Sprung heaters push a 96-well plate upward with a net 2 N. Two latches, one at each end, must hold it down, yet let it be pressed in by hand with at most 20 N in all.

Datum: the chamber floor at z 0 and the plate guide's centreline at x 0, with x toward the plate. The plate's underside rests at z 7. Its edge lies at x 2.1, give or take 0.3 mm. Flanges come in three standard heights, 2.41, 6.10 and 7.62 mm, and all must be held without adjustment.

The latch stands in a notch of the guide, 25 mm wide, open toward the plate and reaching back to x -2. The guide's wall is at x 1.8 and 21 mm high. The floor is free out to x 8.5.

The chamber is wiped with ethanol and lit with UV. We need 2,400 a year.

Three flange heights without adjustment call for three fingers on one foot, each with its nose 0.7 mm above one flange's top. Below the nose a ramp, 35 degrees off vertical, bears on the flange's edge and draws it down.

The strip is 301 spring steel, 0.3 mm thick, laser-cut and bent at 1.2 mm inside radius. It resists ethanol and needs no coating.

Short fingers are stiffer, so they are narrower and stand out less. Widths are 11, 8 and 3.5 mm from tall to short. The noses reach x 3.25, 3.05 and 2.75, so a centred plate bends them back by 1.1, 0.9 and 0.6 mm. Peak stress is estimated at 660 MPa with the plate centred. A plate against the guide's wall bends the short finger back by 0.95 mm, which makes about 1,000 MPa, so the strip must be ordered with a proof strength of at least 1,100 MPa. Seating is estimated at up to 13 N a plate. Stress and seating are both still to be tested.

Above each nose a 5 mm tail leans back behind the guide's wall, so a descending plate slides past it and can't catch its end. The foot has two 3.2 mm holes for M3 screws and fits under the plate.

The part in build123d (millimetres):

```python
"""Latch spring. Stands on the chamber floor, z 0; the ramp of one finger draws the plate's flange down.

Here x points away from the plate, against the brief's datum, so the foot and noses lie at negative x.
"""

from math import radians, tan
from build123d import *

CUT = Mode.SUBTRACT
DOWN = (Align.CENTER, Align.CENTER, Align.MAX)
SBS_FLANGE = 7.62
LEDGE = 7
LATCH_FINGERS = {SBS_FLANGE: 11, 6.1: 8, 2.41: 3.5}     # a finger's width for each flange height of ANSI/SLAS 3
LATCH_NOSES = (3.4, 3.2, 2.9)           # the shorter, stiffer fingers stand out less
LATCH_T = 0.3
LATCH_SLIT = 1
LATCH_FOOT = 8
LATCH_OVER, LATCH_RAMP, LATCH_TAIL, LATCH_ENTRY = 0.7, 35, 5, 35
LATCH_W = sum(LATCH_FINGERS.values()) + 2 * LATCH_SLIT


def flat(points, z=0):
    return [Pos(x, y, z) for x, y in points]


LATCH_BOLTS = flat([(3 - LATCH_FOOT, y) for y in (-7, 7)], LATCH_T)


def drill(places, d, depth):
    with Locations(*places):
        Cylinder(d / 2, depth, align=DOWN, mode=CUT)


def bent_strip(plane, points, t, width):
    """Spring strip along a line of points, bent at an inside radius of 4 t, to both sides of a plane."""
    with BuildSketch(plane) as section:
        with BuildLine():
            FilletPolyline(*points, radius=4.5 * t)
        trace(line_width=t)
    extrude(section.sketch, width / 2, both=True)


mid, y, tail = LATCH_T / 2, -LATCH_W / 2, Vector(0, LATCH_TAIL).rotate(Axis.Z, -LATCH_ENTRY)
root, ramp = (-mid, 2.5), Vector(-1, 1 / tan(radians(LATCH_RAMP)))
with BuildPart() as spring:
    bent_strip(Plane.XZ, [(-LATCH_FOOT, mid), (-mid, mid), root], LATCH_T, LATCH_W)
    for (height, width), reach in zip(LATCH_FINGERS.items(), LATCH_NOSES):
        nose = Vector(-reach, LEDGE + height + LATCH_OVER)
        bent_strip(Plane.XZ.offset(-y - width / 2), [root, nose - ramp * (reach - mid), nose, nose + tail], LATCH_T, width)
        y += width + LATCH_SLIT
    drill(LATCH_BOLTS, 3.2, LATCH_T)

result = spring.part
```
